In a robot's turret an upright steel cheek carries the arm, and this part braces it against falling sideways. The cheek and a level steel disc of 456 mm diameter meet at a right angle. From the disc's centre and top face, the cheek's inner face is at y = −95 and the brace's rear face at x = 112, where the cheek is 215 mm high. A motor 160 mm square stands on the disc's centre, with its sides along x and y. When the turret hits its end stop, the arm pushes sideways with about 13 kN, 220 mm above the disc. 150 turrets are built a year.

The brace works as a gusset in its own plane, so a flat plate welded to both neighbours is enough. I take 20 mm S355, laser-cut. It runs 215 mm along the disc and rises 212 mm up the cheek, 3 mm short of the cheek's top edge, which leaves a step for the weld.

If this plate took the whole push alone, its foot would see 13,000 × 220 = 2.86 × 10⁶ N mm. The section modulus is 20 × 215² / 6 = 154,000 mm³, so the stress is 19 MPa. The moment falls toward the top, and the free corner can go: the edge slopes from 25 mm height at the toe to 70 mm width at the top. The rear face stays 32 mm clear of the motor. There are no holes to machine.

CAD program (CadQuery, mm):

```python
"""Front wall, lying on its rear face. The origin is the corner where cheek and disc meet; x runs along the disc, away from the cheek, and y up the cheek."""

import cadquery as cq

FRONT_WALL_T = 20
FRONT_WALL_L = 215
FRONT_WALL_H = 212
FRONT_WALL_LAND = 70
FRONT_WALL_TOE = 25

result = (
    cq.Workplane("XY")
    .polyline([(0, 0), (FRONT_WALL_L, 0), (FRONT_WALL_L, FRONT_WALL_TOE), (FRONT_WALL_LAND, FRONT_WALL_H), (0, FRONT_WALL_H)])
    .close()
    .extrude(FRONT_WALL_T)
)
```
